- Carries the motors, circuit board and belly cover inside a toy quadcopter's glued foam wing.
- Datum, mm: x left of centre, y aft of the nose, z above the floor. Headings run from +x toward +y.
- Motors: 7 x 20, shaft up, can top at z 26, fitted from below. Axes (0, 39), (±43.5, 84), (0, 145). Propeller hubs, 5 across, start at z 27.5. Two 0.65 leads run from each can's foot to the board.
- Foam ducts: bore 43 (tail 50), wall 3, floor z 18. Windows toward the middle: 5 wide, up to z 30. Notches 3 wide, up to z 21.6, at 35° and 145° (nose), 25° and 117° (left), mirrored right.
- Board: underside z 28, screws at (±10.5, 68.7), (±10.5, 99).
- Cover: top face z 15, screws at (±14.8, 71), (6.4, 106.7). It closes a hatch through the foam floor: x ±17.3 from y 63.5 to 104, then narrowing to ±9 at y 113. All screws are 1.4 x 5 tapping.
- Aerial: passes over (-14.8, 71) at z 30.
- Load: 10 N fingertip, downward, on any motor mount.
- 200,000 a year.

Four motors must stand parallel in soft foam, so one stiff piece holds them all. ABS is stiff, takes glue, and fills walls of 0.9 mm by injection moulding.

Each cup grips its can on four ribs, 0.06 mm tight on the diameter. Two ribs run down as legs, with 0.25 mm hooks under the can, small enough for the mould to strip. A slit and a groove under the arm take the leads.

Nose and wing cups have an arm and two struts, 3 mm wide and 3.6 mm deep, whose ends key into the notches. The tail has no notches, so one arm bears everything. It deepens from 3.6 to 5.5 mm, and 10 N gives 10 x 23.5 / 12 = 20 MPa at its weakest section, half of yield.

The nose cup hangs 12.4 mm ahead of its keys and 26.3 mm ahead of the ring, whose thin front rail twists too easily to hold the arm's end level. So 10 N puts 10 x 26.3 / (2 x 13.9) = 9.5 N on each key. Round struts of 2.4 mm would see 9.5 x 16.9 / 1.36 = 118 MPa, nearly three times yield, and the wings' worst would reach 98 MPa in the same way. So all six struts have the full section of their keys, which brings the nose's down to 9.5 x 16.9 / 6 = 27 MPa, two thirds of yield, and the wings' to 22 MPa.

The ring holds the nose arm's end down with 10 x 12.4 / 13.9 = 8.9 N, which would put 56 MPa in an arm 3 mm deep. So the nose and wing arms are 5 mm deep at the cup, where the nose's sees 8.9 x 21.6 / 9.6 = 20 MPa. They taper to 3 mm at the duct's wall, where the wings' see 5.9 x 12.4 / 3.44 = 21 MPa. Their groove tapers with them, from 3.8 to 1.8 mm deep under a roof of 1.2 mm: in an arm 5 mm deep to its end it would reach z 26.3 and cut right through the ring's front rail.

The arms meet in an open ring under the board. Its rear rails close in a vee on the tail arm. Four posts stand on the foam floor, and the bosses for the cover hang to z 15. The front right boss rises into a fork for the aerial.

The model, in CadQuery:

```python
"""Frame."""

import math

import cadquery as cq


class Rotor:
    def __init__(self, x, y, duct, heading, arm, struts, knee):
        self.x, self.y, self.duct, self.heading = x, y, duct, heading
        self.arm, self.struts, self.knee = arm, struts, knee


class Arm:
    def __init__(self, root, width, depths, channel):
        self.root, self.width, self.depths, self.channel = root, width, depths, channel


BELLY_Z = 15
WALL = 0.9  # the frame's thinnest
DRAFT = 0.6
NOSE_Y, WING_X, WING_Y, TAIL_Y = 39, 43.5, 84, 145
DUCT_D, TAIL_DUCT_D = 43, 50  # at the level of the seam
STRUT_Z = 20
ARM = Arm(STRUT_Z, 3.6, (5, 3), 1.6)  # deepest at the cup, where a fingertip's push bends it most
TAIL_ARM = Arm(14, 4.6, (3.6, 5.5), 2)  # the tail motor hangs on one low, deep arm, which bears a fingertip's push
ROTORS = [
    Rotor(0, NOSE_Y, DUCT_D, 90, ARM, (-55, 55), None),
    Rotor(WING_X, WING_Y, DUCT_D, 180, ARM, (-63,), -155),
    Rotor(0, TAIL_Y, TAIL_DUCT_D, 270, TAIL_ARM, (), None),
    Rotor(-WING_X, WING_Y, DUCT_D, 0, ARM, (63,), 155),
]
SKIN = 3  # the thickness of the wing's foam floor
FLOOR_Z = BELLY_Z + SKIN
WINDOW_W = 5
MOTOR_D = 7
MOTOR_L = 20
CUP_D, CUP_TOP, CUP_LIP, CUP_WELL = 9.4, 27.5, 0.6, 6.4  # the hub stands level with the lip
CUP_Z, CUP_MOUTH = 13.5, 3  # under the cup the can stands bare in the propeller's wash
CUP_PLAY, CUP_GRIP = 0.1, 0.06  # on the diameter: in the bore, and over its ribs, whose core is ground to suit a 7 mm gauge
MOTOR_Z = CUP_TOP - CUP_LIP - WALL - MOTOR_L
RIB_ANGLE, RIB_W, RIB_R, RIB_RISE, LUG_RISE, LUG_OUT = 120, 1.9, 6, 2.2, 4.2, 0.55
GRIP_RIBS, GRIP_PAD = ((40, 0.7), (RIB_ANGLE, 1.4)), 2.5  # angle and width: two crush ribs beside the leads' slit press the can on a rib inside each leg
FOOT_Z, FOOT_W, FOOT_R = 3, 1.3, 4.9  # the ribs run on as legs, which guard the leads and stay clear of the floor
HOOK, HOOK_PLAY = 0.25, 0.1  # each leg snaps in under the motor; the mould strips so small a hook
KNEE = ((3, 15.8), (9, STRUT_Z))  # it starts so far in that the strut's whole end lies within the cup
KNEE_R = 4
KEY_W = 3  # a strut has the full section of its key, to bear a fingertip's push
KEY_L = 2.4
KEY_TOP = 21.6
KEY_LEAD = 0.5
RAMP_START, RAMP_END = 6.5, 1.5  # from the axis, and short of the duct's wall
ARM_ROOF = 1.2  # over the channel
TRAY_Z, TRAY_FRONT, CROSS_Y, TRAY_BACK = 22.5, 65.3, 99, 116.5
RAIL_X, RAIL_T, CROSS_T, VEE_T = 10.5, 1.2, 1, 2.4
TRAY_FALL = ((78, 26.3), (90, 28))  # the rails are lower in front
BOSS_D = 3.3
PILOT_D = 1.1
PILOT_L = 5.5
SCREW_D = 1.4
BOARD_SCREWS = [(side * RAIL_X, y) for y in (68.7, CROSS_Y) for side in (-1, 1)]
COVER_SCREWS = [(-14.8, 71), (14.8, 71), (6.4, 106.7)]  # the cover fits one way only
POSTS = [((16, COVER_SCREWS[1][1]), 4.6, 0), ((WINDOW_W / 2, 115.1), 3.8, 2)]  # the left ones: inner end, length, and the height of a gusset to the tray
POST_T = 1.6
FORK, FORK_Z, FORK_W = COVER_SCREWS[0], 29.6, 1  # one boss rises to a fork for the aerial
GATE_PIP, GATE_PIP_D, GATE_Z = (3.1, 113.3), 1.4, FORK_Z + FORK_W  # on the vee, behind the board
BOARD_Z = TRAY_FALL[1][1]
AERIAL = (-11, 74.5)


def outline(corners, z=0):
    """A plan with rounded corners at height z; the right half mirrors the left."""
    corners = corners + [((-x, y), r) for (x, y), r in reversed(corners) if x]
    plan = cq.Wire.makePolygon([cq.Vector(x, y, z) for (x, y), _ in corners], close=True)
    for (x, y), r in corners:
        corner = min(plan.Vertices(), key=lambda v: (v.Center() - cq.Vector(x, y, z)).Length)
        plan = plan.fillet2D(r, [corner])
    return plan


def drafted(plan, height, angle=DRAFT):
    """A level plan raised by height, with sides that lean in by angle."""
    return cq.Workplane(obj=plan).toPending().extrude(height, taper=angle)


def slope(degrees):
    return math.tan(math.radians(degrees))


def cone(r1, r2, height, place=(0, 0), z=0):
    """An upright cone that stands on height z."""
    return cq.Solid.makeCone(r1, r2, height, cq.Vector(*place, z), cq.Vector(0, 0, 1))


def turned(part, angle):
    return part.rotate((0, 0, 0), (0, 0, 1), angle)


def at_station(rotor, part):
    """Puts a part on the foot of a rotor's axis, with x along its arm."""
    return turned(part, rotor.heading).translate((rotor.x, rotor.y, 0))


def strut_angles(rotor):
    return [*rotor.struts, rotor.knee] if rotor.knee else rotor.struts


def reach(rotor):
    """How far a rotor's axis is from the tray."""
    return abs(rotor.x) - RAIL_X - RAIL_T / 2 if rotor.x else max(TRAY_FRONT - rotor.y, rotor.y - TRAY_BACK)


def arm_ramp(rotor):
    """Where an arm's underside starts and ends its climb from the cup to the tray."""
    return (RAMP_START, rotor.arm.root), (rotor.duct / 2 - RAMP_END, TRAY_Z)


def arm_side(rotor, length, tops, bottom=0):
    """An arm as seen from the side: from a height over its underside up to two others, at the cup and at the tray."""
    under = [(MOTOR_D / 2 - 0.5, rotor.arm.root), *arm_ramp(rotor), (length, TRAY_Z)]
    over = [(x, z + tops[k // 2]) for k, (x, z) in enumerate(under)]
    return (
        cq.Workplane("XZ", origin=(0, rotor.arm.width, 0))
        .polyline([(x, z + bottom) for x, z in under] + over[::-1])
        .close()
        .extrude(2 * rotor.arm.width)
    )


def arm_across(width, length):
    """An arm or its channel as seen from the end: so wide at the tray, and drafted."""
    top = BOARD_Z + 1
    foot_half, top_half = (width / 2 + (TRAY_Z - z) * slope(DRAFT) for z in (0, top))
    return (
        cq.Workplane("YZ")
        .polyline([(-foot_half, 0), (foot_half, 0), (top_half, top), (-top_half, top)])
        .close()
        .extrude(length)
    )


def strut_corners():
    """A strut and its key seen from the end, with x up from the strut's path: drafted both ways from there, and chamfered on top."""
    half, foot, top = KEY_W / 2, FLOOR_Z - STRUT_Z, KEY_TOP - STRUT_Z
    side = [(foot, half + foot * slope(DRAFT)), (0, half), (top - KEY_LEAD, half - (top - KEY_LEAD) * slope(DRAFT)), (top, half - KEY_LEAD)]
    return [(x, -y) for x, y in side] + side[::-1]


def knee_path(length):
    (x0, z0), (x1, z1) = KNEE
    bend = math.atan2(z1 - z0, x1 - x0)
    setback = KNEE_R * math.tan(bend / 2)
    return (
        cq.Workplane("XZ")
        .moveTo(x0, z0)
        .lineTo(x1 - setback * math.cos(bend), z1 - setback * math.sin(bend))
        .tangentArcPoint((x1 + setback, z1), relative=False)
        .lineTo(length, z1)
        .wire()
        .val()
    )


def grip_rib(width):
    """A rib in the motor's seat: two straight pads that grip the can, each with a drafted relief under it, and at its foot a hook with a lead-in."""
    seat, ledge, catch, low_pad = (MOTOR_D - CUP_GRIP) / 2, MOTOR_Z + MOTOR_L, MOTOR_Z - HOOK_PLAY, CUP_Z + GRIP_PAD
    relief = seat + (CUP_Z - catch) * slope(DRAFT)
    across = (
        cq.Workplane("YZ")
        .polyline([(side * (width / 2 - (ledge - z) * slope(DRAFT)), z) for side in (1, -1) for z in (FOOT_Z, ledge)[::side]])
        .close()
        .extrude(CUP_D)
    )
    return (
        cq.Workplane("XZ", origin=(0, width, 0))
        .polyline([
            (seat, ledge), (seat, ledge - GRIP_PAD), (relief, low_pad + 0.3), (seat, low_pad), (seat, CUP_Z), (relief, catch),
            (relief - HOOK, catch - 0.05), (relief - HOOK, catch - 0.5), (seat + 0.4, FOOT_Z + 0.5), (seat + 0.4, ledge),
        ])
        .close()
        .extrude(2 * width)
        .intersect(across)
    )


def drive_hollows(rotor):
    """Along a rotor's own x: the motor's seat, open from below, and the way of its leads up the cup's slit and under the arm."""
    arm, bore, ledge, length = rotor.arm, (MOTOR_D + CUP_PLAY) / 2, MOTOR_Z + MOTOR_L, reach(rotor) + 2 * VEE_T
    channel = (
        arm_side(rotor, length, [depth - ARM_ROOF for depth in arm.depths], -0.5)
        .union(cq.Workplane().box(CUP_D / 2 + 0.5, arm.width, arm.root, centered=(False, True, False)))
        .intersect(arm_across(arm.channel, length))
    )
    hollows = (
        cq.Workplane("XZ")
        .polyline([(0, 0), (bore + ledge * slope(DRAFT), 0), (bore, ledge), (0, ledge)])
        .close()
        .revolve(360, (0, 0, 0), (0, 1, 0))
    )
    for angle, width in GRIP_RIBS:
        for side in (-1, 1):
            hollows = hollows.cut(turned(grip_rib(width), side * angle))
    return hollows.union(channel)


def leg(root):
    """A rib of the cup along x, with its lug above and its leg below."""
    r = CUP_D / 2
    sections = [
        cq.Wire.makePolygon([cq.Vector(x, y, z) for x, y in ((0, -wide / 2), (out, -wide / 2), (out, wide / 2), (0, wide / 2))], close=True)
        for z, out, wide in ((FOOT_Z, FOOT_R, FOOT_W), (root, RIB_R, RIB_W), (root + RIB_RISE, r + LUG_OUT + 0.05, RIB_W - 0.1), (root + LUG_RISE, r + LUG_OUT, RIB_W - 0.2))
    ]
    return cq.Workplane(obj=cq.Solid.makeLoft(sections, True))


def drive_mount(rotor):
    """Along a rotor's own x: the motor cup with its ribs, lugs and legs, the struts with their keys, and the arm."""
    r, wall_r, root, length = CUP_D / 2, rotor.duct / 2, rotor.arm.root, reach(rotor) + WALL
    arm = arm_side(rotor, length, rotor.arm.depths).intersect(arm_across(rotor.arm.width, length))
    mount = (
        cq.Workplane("XZ")
        .polyline([(0, CUP_Z), (r - (root - CUP_Z) * slope(DRAFT), CUP_Z), (r, root), (r - (CUP_TOP - root) * slope(DRAFT), CUP_TOP), (0, CUP_TOP)])
        .close()
        .revolve(360, (0, 0, 0), (0, 1, 0))
        .faces(">Z")
        .edges()
        .fillet(0.7)
        .faces(">Z")
        .workplane()
        .cboreHole(CUP_MOUTH, CUP_WELL, CUP_LIP, CUP_LIP + WALL)
    )
    for turn in (-RIB_ANGLE, RIB_ANGLE):
        mount = mount.union(turned(leg(root), turn))
    mount = mount.union(arm)
    for turn in strut_angles(rotor):
        end = wall_r + 0.1 + KEY_L
        path = knee_path(end) if turn == rotor.knee else cq.Edge.makeLine(cq.Vector(r - 1, 0, STRUT_Z), cq.Vector(end, 0, STRUT_Z))
        way = path.tangentAt(0)
        section = cq.Plane(path.startPoint(), way.cross(cq.Vector(0, 0, 1)).cross(way), way)
        strut = cq.Workplane(section).polyline(strut_corners()).close().sweep(path)
        mount = mount.union(turned(strut, turn))
    return mount


def tray():
    outer, inner, end, high = RAIL_X + RAIL_T / 2, RAIL_X - RAIL_T / 2, TAIL_ARM.width / 2, BOARD_Z - TRAY_Z
    (y0, z0), (y1, z1) = TRAY_FALL
    bay = [((inner, TRAY_FRONT + RAIL_T), 1), ((inner, CROSS_Y - CROSS_T / 2), 1)]
    vee = [((outer - VEE_T, CROSS_Y + CROSS_T / 2), 1), ((TAIL_ARM.channel / 2 + 0.3, TRAY_BACK - VEE_T), 0.8)]
    ring = drafted(outline([((outer, TRAY_FRONT), 2), ((outer, CROSS_Y + 1), 3), ((end, TRAY_BACK), 0.3)], TRAY_Z), high)
    for opening in (bay, vee):
        ring = ring.cut(drafted(outline(opening, TRAY_Z), high, -DRAFT))
    fall = (
        cq.Workplane("YZ", origin=(-outer, 0, 0))
        .polyline([(TRAY_FRONT - 1, z0), (y0, z0), (y1, z1), (TRAY_FRONT - 1, z1)])
        .close()
        .extrude(2 * outer)
    )
    return ring.cut(fall)


def posts():
    """They reach from the tray down to the floor beside the hatch."""
    left = cq.Workplane()
    for (x, y), length, gusset in POSTS:
        left = left.union(
            cq.Workplane(origin=(x + length / 2, y, TRAY_Z)).rect(length, POST_T).extrude(FLOOR_Z - TRAY_Z, taper=DRAFT)
        )
        if gusset:
            left = left.union(
                cq.Workplane("XZ", origin=(0, y + POST_T / 2, 0))
                .polyline([(x, TRAY_Z), (x + length, TRAY_Z), (x, TRAY_Z + gusset)])
                .close()
                .extrude(POST_T)
            )
    return left.union(left.mirror("YZ"))


def boss_top(place):
    """The top of a cover's boss: level with the tray, or with the prongs of the aerial's fork."""
    return FORK_Z + FORK_W if place == FORK else TRAY_FALL[place[1] > CROSS_Y][1]


def aerial_way():
    return (cq.Vector(*FORK, 0) - cq.Vector(*AERIAL, 0)).normalized()


def pilot():
    """The hole for a tapping screw, with its lead-in at z = 0."""
    r = PILOT_D / 2
    return cq.Workplane(obj=cone(r + 0.02, r - 0.03, PILOT_L)).union(cone(SCREW_D / 2 + 0.05, r - 0.05, 0.3))


def make_frame():
    r = BOSS_D / 2
    frame = tray().union(posts())
    for x, y in COVER_SCREWS[:2]:  # a web ties each front boss of the cover to its rail
        frame = frame.union(
            cq.Workplane(origin=((x + math.copysign(RAIL_X, x)) / 2, y, TRAY_Z))
            .rect(abs(x) - RAIL_X, RAIL_T)
            .extrude(TRAY_FALL[0][1] - TRAY_Z, taper=DRAFT)
        )
    for rotor in ROTORS:
        frame = frame.union(at_station(rotor, drive_mount(rotor)))
        frame = frame.cut(at_station(rotor, drive_hollows(rotor)))
    for place in COVER_SCREWS:  # bosses for the cover hang under the tray, and are cored out from above
        frame = frame.union(cone(r - 0.05, r + 0.05, TRAY_Z - BELLY_Z, place, BELLY_Z))
        frame = frame.union(cone(r + 0.05, r - 0.05, boss_top(place) - TRAY_Z, place, TRAY_Z))
    way = aerial_way()
    frame = frame.cut(
        cq.Workplane(cq.Plane(cq.Vector(*FORK, FORK_Z), cq.Vector(0, 0, 1).cross(way), way))
        .workplane(offset=-BOSS_D)
        .polyline([(-FORK_W / 2, 0), (FORK_W / 2, 0), (0.7 * FORK_W, FORK_W), (-0.7 * FORK_W, FORK_W)])
        .close()
        .extrude(2 * BOSS_D)
    )
    for place in BOARD_SCREWS:
        frame = frame.union(cone(r + 0.06, r, BOARD_Z - TRAY_Z, place, TRAY_Z))
    frame = frame.union(cone(GATE_PIP_D / 2, GATE_PIP_D / 2 - 0.03, GATE_Z - BOARD_Z, GATE_PIP, BOARD_Z))
    for place in COVER_SCREWS:
        core_z = BELLY_Z + PILOT_L + WALL
        frame = frame.cut(cone(0.6, 0.7, boss_top(place) - core_z, place, core_z))
        frame = frame.cut(pilot().translate((*place, BELLY_Z)))
    for place in BOARD_SCREWS:
        frame = frame.cut(pilot().rotate((0, 0, 0), (1, 0, 0), 180).translate((*place, BOARD_Z)))
    return frame


result = make_frame()
```
